Datum: front joint face, z = 0, plus toward the shaft end; angles from +x.

- Closes a servo motor's rear and holds bearing, resolver and outlets; IP64.
- Housing: register 92 H7, 7.5 mm deep, sealed by an 89.5 × 1.5 mm O-ring in the spigot; M5 × 16 screws at (±45.3, ±28.3), 9 mm engaged.
- Bearing: 35 mm outside, z = −3 to 8; 218 N across, 225 N rearward.
- Clamp ring ahead of it: three M3 × 25 screws from behind, radius 21.5 at 90°, 210°, 330°, tips at z = 12.
- Resolver: 37 mm collar, z = −7 to −14; clamps with 1 mm heels, M3 screws on the same radius at 30°, 150°, 270°.
- Leads: 12 mm bushing for a 3 mm wall, radius 32.5 at 60°; M4 earth screw.
- Top, y = 50: two connector bases at x = ±16, z = −12.8; M2.5 screws on 19.8 mm squares, 15 mm lead openings.
- Rear cover: z = −31, M3 screws at (±28.3, ±45.3); its lip enters the room's mouth by 1.5 mm with 0.3 mm of play all round, and a 3 mm wide foam gasket seals round the mouth.
- 6,000 a year, within 100 mm square.

Most of the work here is bosses, walls and pockets, so the cap is die-cast in A380, parted at the joint face. Spigot and bearing seat are turned in one chucking, because they set the shaft's line. The rear side and connector seats are milled.

One hub through a 3 mm wall serves both bearing and resolver. Its front face stops at z = 7.7, so the bearing stands 0.3 mm proud and the clamp ring presses on it alone. A 30 mm bore between the two seats leaves a shoulder for each. The hub's rear face lies at z = −13: there the 25 mm screws reach z = 12, and the resolver's collar stands out by the clamps' 1 mm heel.

Side pockets bring the M5 heads to 7 mm behind the joint, so 16 mm screws engage 9 mm and stay inside the square. Behind the wall a wide room with 1.8° of draft leaves space for leads. The earth boss gets a bare spot face for good contact.

The part in build123d (millimetres):

```python
"""Rear cap."""

import math
from build123d import *

FLAT = 50  # axis to each of the four flats
STEP = 32  # half the width of a flat
CORNER_R = 49  # the corners are stepped in to this arc
EDGE_R, ROOT_R = 1, 0.5
CAP_L = 31
SCREW_OUT = 45.3  # axis to the rows of body screws
REAR_ACROSS = 28.3
STOCK = 0.5  # on cast faces that are machined
CHAMFER = 0.5
DRAFT_OUT, DRAFT_IN, DRAFT_CAP = 1.5, 2.5, 0.9
PITCH = {2.5: 0.45, 3: 0.5, 4: 0.7, 5: 0.8, 6: 1}
CLEAR = {2.5: 2.9, 3: 3.4, 4: 4.5, 5: 5.5}
DRILL_POINT = 140
REGISTER_D = 92
SPIGOT_D, SPIGOT_L, SPIGOT_INNER_R = REGISTER_D - 0.04, 6.5, 43.2
GROOVE_D, GROOVE_W, GROOVE_AT = 89.6, 2, 2
REAR_BEARING = (15, 35, 11, 21.4)
REAR_BEARING_Z = -3  # its rear face, from the cap's joint face
CAST_FILLET = 0.8
POCKET_X, POCKET_Y, POCKET_R, POCKET_Z = 38.8, 23.6, 5, -7
WALL_T = 3  # the bearing wall
ROOM_R, ROOM_SIDE, ROOM_TOP, ROOM_FILLET, ROOM_DRAFT = 42, (91, 38), (52, 87), 4, 1.8
REAR_HUB_R, REAR_HUB_FRONT, REAR_HUB_BACK = 22, 7.7, -13  # the bearing stands 0.3 proud, for the clamp plate to bear on
SHOULDER_D = 30  # behind the rear bearing
BOSS_CIRCLE_R, BOSS_R = 21.5, 4.2
CLAMP_ANGLE, RESOLVER_ANGLE = 90, 30  # first of three screws each
WINDOW_D, WINDOW_R, WINDOW_ANGLE = 12, 32.5, 60  # for the winding's leads
EARTH_X, EARTH_BOSS_R = 35, 4.5
BOSS_TAP = 8.3
BOSS_DRILL = 9.5
COVER_TAP = 5.8
COVER_DRILL = 6.7
RESOLVER_D = 37
RESOLVER_Z = -7
PLUG_Y, PLUG_Z = 16, -12.8  # from the middle, and from the cap's joint face
BASE_SCREWS = 19.8
WIRE_WAY_D = 15
PLUG_TAP = 4.5
PLUG_DRILL = 5.2


def tan(degrees):
    return math.tan(math.radians(degrees))


def polar(radius, degrees):
    return radius * math.cos(math.radians(degrees)), radius * math.sin(math.radians(degrees))


def four(x, y):
    return [(x, y), (-x, y), (-x, -y), (x, -y)]


CAP_SCREWS, COVER_SCREWS = four(SCREW_OUT, REAR_ACROSS), four(REAR_ACROSS, SCREW_OUT)
CLAMP_SCREWS = [polar(BOSS_CIRCLE_R, CLAMP_ANGLE + 120 * k) for k in range(3)]
RESOLVER_SCREWS = [polar(BOSS_CIRCLE_R, RESOLVER_ANGLE + 120 * k) for k in range(3)]
WINDOW = polar(WINDOW_R, WINDOW_ANGLE)
BASE_HOLES = four(BASE_SCREWS / 2, BASE_SCREWS / 2)
PLUG_SCREWS = [(side * PLUG_Y + x, PLUG_Z + z) for side in (1, -1) for x, z in BASE_HOLES]


def half_section(points, rounded=()):
    """A profile of (radius, z) points, to be revolved about z; the corners listed in rounded get a casting's fillet."""
    with BuildSketch(Plane.XZ) as profile:
        Polygon(*points, align=None)
        for corner in rounded:
            fillet(profile.vertices().sort_by_distance(points[corner])[0], CAST_FILLET)
    return profile.sketch


def drafted(outline, start, end, angle):
    """A prism that has the outline at z = start and narrows toward z = end; a negative angle widens it."""
    way = 1 if end > start else -1
    with BuildPart() as prism:
        extrude(Pos(0, 0, start) * outline, amount=abs(end - start), dir=(0, 0, way))
        sides = [face for face in prism.faces() if abs(face.normal_at().Z) < 0.5]
        draft(sides, Plane((0, 0, start), z_dir=(0, 0, way)), angle)
    return prism.part


def tapped_hole(d, tap, drill):
    """A blind thread from z = 0 down, with the rest of its core hole and the drill's point."""
    core = (d - PITCH[d]) / 2
    with BuildPart() as hole:
        revolve(half_section([(0, 0), (d / 2, 0), (d / 2, -tap), (core, -tap), (core, -drill), (0, -drill - core / tan(DRILL_POINT / 2))]), Axis.Z)
    return hole.part


def body_outline(flat=FLAT, inset=0.0, pockets=False):
    """The body's section: four flats, the corners stepped in; inset follows the castings' draft."""
    edge = EDGE_R + flat - FLAT
    with BuildSketch() as section:
        Rectangle(2 * flat, 2 * (STEP - inset))
        Rectangle(2 * (STEP - inset), 2 * flat)
        Circle(CORNER_R - inset)
        if pockets:
            with Locations(*four(POCKET_X - inset + FLAT / 2, POCKET_Y - inset + FLAT / 2)):
                RectangleRounded(FLAT, FLAT, POCKET_R + inset, mode=Mode.SUBTRACT)
        corners = section.vertices()
        on_flats = [v for v in corners if abs(max(abs(v.X), abs(v.Y)) - flat) < 0.01]
        roots = [v for v in corners if abs(math.hypot(v.X, v.Y) - CORNER_R + inset) < 0.01 and min(abs(v.X), abs(v.Y)) > STEP - 1]
        fillet(on_flats, edge)
        fillet([v for v in section.vertices() if any(v.distance_to(root) < 0.01 for root in roots)], ROOT_R)
    return section.sketch


def room_outline(grow=0.0):
    """The mouth of the cap's rear room, which the cover's lip and the gasket follow."""
    with BuildSketch() as room:
        Circle(ROOM_R)
        Rectangle(*ROOM_SIDE)
        Rectangle(*ROOM_TOP)
        fillet(room.vertices(), ROOM_FILLET)
        if grow:
            offset(amount=grow)
    return room.sketch


def spigot_stock(face, way):
    """The cast boss that a spigot is turned from; it stands on z = face and points along way."""
    tip, outer = face + way * (SPIGOT_L + STOCK), REGISTER_D / 2 + STOCK
    return half_section([(0, face), (outer + SPIGOT_L * tan(DRAFT_OUT), face), (outer, tip), (0, tip)])


def spigot_cut(face, way):
    """What the lathe takes from a joint face and its spigot."""
    r, groove, far = SPIGOT_D / 2, GROOVE_D / 2, 1.5 * FLAT
    points = [(far, 0), (r, 0), (r, GROOVE_AT), (groove, GROOVE_AT), (groove, GROOVE_AT + GROOVE_W), (r, GROOVE_AT + GROOVE_W), (r, SPIGOT_L - CHAMFER),
              (r - CHAMFER, SPIGOT_L), (SPIGOT_INNER_R - 1, SPIGOT_L), (SPIGOT_INNER_R - 1, SPIGOT_L + 2), (far, SPIGOT_L + 2)]
    return half_section([(radius, face + way * z) for radius, z in points])


def cap_casting():
    """The rear cap as it leaves the die, which parts at the joint face."""
    back, front_top, back_top = -CAP_L - STOCK, REAR_HUB_FRONT + STOCK, REAR_HUB_BACK - STOCK
    seat, resolver, shoulder = REAR_BEARING[1] / 2 - STOCK, RESOLVER_D / 2 - STOCK, SHOULDER_D / 2 - STOCK
    flat, low = FLAT + 0.8, (Align.CENTER, Align.CENTER, Align.MIN)
    lean = (STOCK - POCKET_Z) * tan(DRAFT_CAP)
    with BuildPart() as casting:
        add(drafted(body_outline(flat), STOCK, POCKET_Z, DRAFT_CAP))
        add(drafted(body_outline(flat - lean, lean, pockets=True), POCKET_Z, back, DRAFT_CAP))
        add(drafted(room_outline(), back, -WALL_T, ROOM_DRAFT), mode=Mode.SUBTRACT)
        revolve(spigot_stock(0, 1), Axis.Z)
        Cone(SPIGOT_INNER_R - (SPIGOT_L + STOCK) * tan(DRAFT_IN), SPIGOT_INNER_R, SPIGOT_L + STOCK, align=low, mode=Mode.SUBTRACT)
        front, rear = front_top, -WALL_T - back_top  # heights of the hub on each side of the wall
        Cone(REAR_HUB_R, REAR_HUB_R - front * tan(DRAFT_IN), front, align=low)
        with Locations(*CLAMP_SCREWS):
            Cone(BOSS_R, BOSS_R - front * tan(DRAFT_IN), front, align=low)
        with Locations((0, 0, back_top)):
            Cone(REAR_HUB_R, REAR_HUB_R + rear * tan(DRAFT_OUT), rear, align=low)
            with Locations(*CLAMP_SCREWS, *RESOLVER_SCREWS):
                Cone(BOSS_R, BOSS_R + rear * tan(DRAFT_OUT), rear, align=low)
            with Locations((EARTH_X, 0)):
                Cone(EARTH_BOSS_R, EARTH_BOSS_R + rear * tan(DRAFT_OUT), rear, align=low)
        for z in (0, -WALL_T):  # both faces of the bearing wall
            wall = casting.faces().filter_by(Plane.XY).filter_by_position(Axis.Z, z - 0.01, z + 0.01).sort_by(SortBy.AREA)[-1]
            fillet(wall.edges(), CAST_FILLET)
        revolve(half_section([(0, front_top), (seat + 0.2, front_top), (seat - 0.3, REAR_BEARING_Z + STOCK), (shoulder + 0.2, REAR_BEARING_Z + STOCK), (shoulder - 0.1, RESOLVER_Z - STOCK),
                              (resolver - 0.2, RESOLVER_Z - STOCK), (resolver + 0.2, back_top), (0, back_top)], rounded=[2, 5]), Axis.Z, mode=Mode.SUBTRACT)
        with Locations((*WINDOW, -WALL_T)):
            Cone(WINDOW_D / 2 - 0.5, WINDOW_D / 2 - 0.2, WALL_T, align=low, mode=Mode.SUBTRACT)
        with Locations(*[(x, y, POCKET_Z) for x, y in CAP_SCREWS]):  # cored, drilled later
            Cone(2, 2.5, STOCK - POCKET_Z, align=low, mode=Mode.SUBTRACT)
    return casting.part


seat, resolver, shoulder, rim = REAR_BEARING[1] / 2, RESOLVER_D / 2, SHOULDER_D / 2, BOSS_CIRCLE_R + BOSS_R + 1
with BuildPart() as cap:
    add(cap_casting())
    revolve(spigot_cut(0, 1), Axis.Z, mode=Mode.SUBTRACT)
    revolve(half_section([(0, REAR_HUB_FRONT + 2), (rim, REAR_HUB_FRONT + 2), (rim, REAR_HUB_FRONT), (seat + CHAMFER, REAR_HUB_FRONT), (seat, REAR_HUB_FRONT - CHAMFER),
                          (seat, REAR_BEARING_Z), (shoulder, REAR_BEARING_Z), (shoulder, RESOLVER_Z), (resolver, RESOLVER_Z), (resolver, REAR_HUB_BACK + CHAMFER),
                          (resolver + CHAMFER, REAR_HUB_BACK), (rim, REAR_HUB_BACK), (rim, REAR_HUB_BACK - 2), (0, REAR_HUB_BACK - 2)]), Axis.Z, mode=Mode.SUBTRACT)
    with Locations((0, 0, -CAP_L)):  # flats and rear face are milled
        Box(2 * FLAT, 2 * FLAT, 2 * CAP_L, align=(Align.CENTER, Align.CENTER, Align.MIN), mode=Mode.INTERSECT)
    with Locations((EARTH_X, 0, REAR_HUB_BACK - 1)):  # bare spot face for the earth lug
        Cylinder(EARTH_BOSS_R + 0.5, 2, mode=Mode.SUBTRACT)
    for places, d in ((CAP_SCREWS, CLEAR[5]), (CLAMP_SCREWS, CLEAR[3]), ([WINDOW], WINDOW_D)):
        with Locations(*places):
            Hole(d / 2)
    for places, z, hole in ((COVER_SCREWS, -CAP_L, tapped_hole(3, COVER_TAP, COVER_DRILL)), (RESOLVER_SCREWS, REAR_HUB_BACK, tapped_hole(3, BOSS_TAP, BOSS_DRILL)),
                            ([(EARTH_X, 0)], REAR_HUB_BACK, tapped_hole(4, BOSS_TAP, BOSS_DRILL))):
        with Locations(*[Pos(x, y, z) * Rot(180, 0, 0) for x, y in places]):
            add(hole, mode=Mode.SUBTRACT)
    with Locations(*[Pos(side * PLUG_Y, FLAT, PLUG_Z) * Rot(-90, 0, 0) for side in (1, -1)]):
        Cylinder(WIRE_WAY_D / 2, FLAT - STEP, align=(Align.CENTER, Align.CENTER, Align.MAX), mode=Mode.SUBTRACT)
    with Locations(*[Pos(x, FLAT, z) * Rot(-90, 0, 0) for x, z in PLUG_SCREWS]):
        add(tapped_hole(2.5, PLUG_TAP, PLUG_DRILL), mode=Mode.SUBTRACT)

result = cap.part
```
